On top of a survey aircraft's nose, a screwed panel gives access to the camera and transmitter, lets in the cooling air and holds two antennas. Measured from the nose tip (x sideways, y aft, z up from the lens axis), it rests on a flat seat at z 11.5, ends against a step at y 57, follows the given outer skin, and is held by M2.5 button-head screws, 6 mm long with 4.7 mm heads, into inserts at x ±24.5, y 16 and x ±55.5, y 50.5. The antennas have 2.2 mm stems that pass the skin at x ±28, y 54, z 32 and lean 27° outward; the inlet needs at least 600 mm² and should keep out grass, and 120 panels are made a year.

The panel carries little load, so it is a sintered PA12 shell with 0.8 mm skin, thickened only round the inlet and where something is fixed.

For the inlet I use fifteen slots, 1.7 mm wide at 3.3 mm pitch, inside a trapezium that widens toward the rear with the nose. They open about 810 mm². The 1.6 mm bars between them are 2.5 mm deep, which stiffens them against a poking stalk.

Each screw has a 7.6 mm pad whose head seat lies 1.8 mm above the joint. Of the 6 mm screw, 4.2 mm is then left for the insert. The rear pair's heads sink into 5.1 mm recesses. The front pair's recesses run out through the falling skin: those heads still bear on most of their seats, but their front edges stand up to 1 mm proud.

Each antenna stem is glued in a 2.6 mm hole through a 5 mm boss, set at the 27° lean, so the boss and not the thin skin holds the angle. The rear edge stops 0.4 mm short of the step.

The model, in CadQuery:

```python
"""Nose panel."""

import math
import cadquery as cq

WALL = 0.8
FIT = 0.4
JOINT_X, JOINT_Y = 198, 269  # leading edge at the wing joint
TIP_X = 500
SWEEP = 27.5
ROOT_CHORD, TIP_CHORD = 305, 235
ROOT_TWIST, TIP_TWIST = -7, 3  # height of the trailing edge: 2 degrees of washout
EDGE = 0.5  # half thickness of the trailing edge
STATIONS = (0.1, 0.3, 0.55, 0.8)  # shares of the chord at which heights are given
S5020_ABOVE, S5020_BELOW = (5.2, 6.7, 4.6, 1.5), (1.7, 1.7, 1.8, 1.5)  # per cent of the chord
BODY_ROWS = [
    (0, -2, 590, 0, 21, (39, 58, 52, 32), (32, 49, 44, 27)),
    (25, 4, 590, 0, 20, (36, 55, 51, 32), (30, 46, 42, 26)),
    (48, 18, 574, -1, 5, (32, 50, 47, 29), (27, 39, 36, 22)),
    (66, 48, 557, -2, EDGE, (28, 44, 42, 25), (23, 31, 29, 18)),
    (77, 97, 550, -4, EDGE, (25, 38, 37, 22), (20, 24, 23, 15)),
    (92, 147, 548, -5, EDGE, (22, 33, 31, 18), (16, 18, 18, 12)),
    (114, 187, 550, -7, EDGE, (19, 28, 25, 14), (12, 13, 13, 10)),
    (138, 217, 555, -8, EDGE, (17, 24, 20, 10), (9, 9, 9, 7)),
    (160, 242, 562, -8, EDGE, (16, 22, 17, 7), (7, 7, 7, 6)),
]
PANEL_Z, PANEL_Y = 11.5, 57
PANEL_SCREWS, PANEL_SEAT = ((24.5, 16), (55.5, 50.5)), 13.3
GRILLE_SLOTS, GRILLE_PITCH, GRILLE_SLOT = 15, 3.3, 1.7
GRILLE_DEPTH = 2.5  # of its bars
GRILLE_FRONT, GRILLE_REAR = (15.5, 10.5), (24.5, 50)  # half width, y
ANTENNA_FOOT, ANTENNA_LEAN = (28, 54, 32), 27
ANTENNA_STEM = 2.2
ANTENNA_ROOT = 8


def wing_row(x):
    f = (x - JOINT_X) / (TIP_X - JOINT_X)
    front = JOINT_Y + (x - JOINT_X) * math.tan(math.radians(SWEEP))
    chord = ROOT_CHORD + (TIP_CHORD - ROOT_CHORD) * f
    twist = ROOT_TWIST + (TIP_TWIST - ROOT_TWIST) * f
    return (x, 0, front, front + chord, twist, EDGE, *(h * chord / 100 for h in S5020_ABOVE + S5020_BELOW))


def body_net():
    half = [(x, 0, *edges, *above, *below) for x, *edges, above, below in BODY_ROWS] + [wing_row(x) for x in range(178, 227, 16)]
    return [(-row[0], *row[1:]) for row in half[:0:-1]] + half


NET = body_net()


def row_at(t):
    """The section at t, 0 to 1, on the cubic B-spline of the control rows."""
    k = min(max(int(t * (len(NET) - 3)), 0), len(NET) - 4)
    u = t * (len(NET) - 3) - k
    weights = ((1 - u) ** 3, 3 * u**3 - 6 * u**2 + 4, 3 * u * (1 + u - u**2) + 1, u**3)
    return [sum(w * v for w, v in zip(weights, column)) / 6 for column in zip(*NET[k:k + 4])]


def crossing(function, low, high):
    """Where a rising function passes zero."""
    for _ in range(30):
        middle = (low + high) / 2
        low, high = (low, middle) if function(middle) > 0 else (middle, high)
    return low


def span_way(t):
    a, b = row_at(t - 1e-5), row_at(t + 1e-5)
    return cq.Vector(b[0] - a[0], 0, b[1] - a[1]).normalized()


def skin_point(t, q):
    """q runs round the section: -1 under the trailing edge, 0 at the leading edge, 1 on top of the trailing edge."""
    x, z, front, rear, twist, edge, *heights = row_at(t)
    s = q * q
    height = twist * s + edge * q * s
    for at, above, below in zip(STATIONS, heights[:4], heights[4:]):
        weight = math.prod((s - other) / (at - other) for other in STATIONS if other != at) * (1 - s) / (1 - at)
        height += weight * ((above - below) / 2 * s / at + ((above + below) / 2 - edge * at**1.5) * q / math.sqrt(at))
    way = span_way(t)
    return cq.Vector(x - way.z * height, front + (rear - front) * s, z + way.x * height)


def section(t, depth=0):
    """The outline at t, or the one that lies depth inside the skin and ends where the two walls come together."""
    end = crossing(lambda q: 2 * depth + 1 - (skin_point(t, q) - skin_point(t, -q)).Length, 0.6, 0.99) if depth else 1
    marks = (0.02, 0.045, 0.08, 0.13, 0.2, 0.29, 0.39, 0.5, 0.61, 0.72, 0.82, 0.9, 0.95, 0.98, 1)
    marks = [-m for m in marks[::-1]] + [0, *marks]
    points, way = [], span_way(t)
    for q in (m * end for m in marks):
        point = skin_point(t, q)
        if depth:
            along = skin_point(t + 1e-4, q) - skin_point(t - 1e-4, q)
            inward = (skin_point(t, q + 1e-4) - point).cross(along).normalized() * depth
            point = point + inward - along * (inward.dot(way) / along.dot(way))
        points.append(point)
    return cq.Wire.assembleEdges([cq.Edge.makeSpline(points, parameters=marks), cq.Edge.makeLine(points[-1], points[0])])


def skin(depth=0):
    """The solid inside the outer surface, or inside a wall of that depth."""
    count = 66
    return cq.Workplane(obj=cq.Solid.makeLoft([section(k / count, depth) for k in range(count + 1)]))


def pairs(points):
    return [(side * x, y) for side in (1, -1) for x, y in points]


LEAN = math.radians(ANTENNA_LEAN)
ANTENNA = cq.Plane(origin=ANTENNA_FOOT, xDir=(math.cos(LEAN), 0, -math.sin(LEAN)), normal=(math.sin(LEAN), 0, math.cos(LEAN)))
FAR = 100  # beyond the skin


def about(middle, size):
    return (middle - size / 2, middle + size / 2)


def screw_rods(z, length, d):
    return cq.Workplane("XY", origin=(0, 0, z)).pushPoints(pairs(PANEL_SCREWS)).circle(d / 2).extrude(length)


def antenna_rods(z, length, d):
    return cq.Workplane(ANTENNA).workplane(offset=z).circle(d / 2).extrude(length).mirror("YZ", union=True)


def zone(xs, ys, zs):
    return cq.Workplane("XY", origin=(xs[0], ys[0], zs[0])).box(*(b - a for a, b in (xs, ys, zs)), centered=False)


def hollowed(outside, structure, *limits):
    """The skin between limits in x, y and z, hollow but for the structure inside it."""
    room = skin(WALL).intersect(zone(*((a - 0.3, b + 0.3) for a, b in limits)))
    return outside.intersect(zone(*limits)).cut(room.cut(structure))


body = skin()

structure = (
    zone(about(0, 2 * GRILLE_REAR[0] + 4), (0, PANEL_Y + 1), (0, FAR))
    .cut(body.translate((0, 0, -GRILLE_DEPTH)))
    .union(screw_rods(PANEL_Z - 1, 30, 7.6))
    .union(antenna_rods(-ANTENNA_ROOT, 12, 5))
)

grille = (
    cq.Workplane("XY")
    .rarray(GRILLE_PITCH, 1, GRILLE_SLOTS, 1)
    .rect(GRILLE_SLOT, 2 * FAR)
    .extrude(FAR)
    .intersect(
        cq.Workplane("XY")
        .polyline([GRILLE_FRONT, GRILLE_REAR, *pairs([GRILLE_FRONT, GRILLE_REAR])[:1:-1]])
        .close()
        .extrude(FAR)
    )
)

result = (
    hollowed(body, structure, (-FAR, FAR), (-5, PANEL_Y - FIT), (PANEL_Z, FAR))
    .cut(grille)
    .cut(screw_rods(PANEL_SEAT, 30, 5.1))
    .cut(screw_rods(PANEL_SEAT, -5, 2.8))
    .cut(antenna_rods(-ANTENNA_ROOT - 1, 15, ANTENNA_STEM + FIT))
)
```
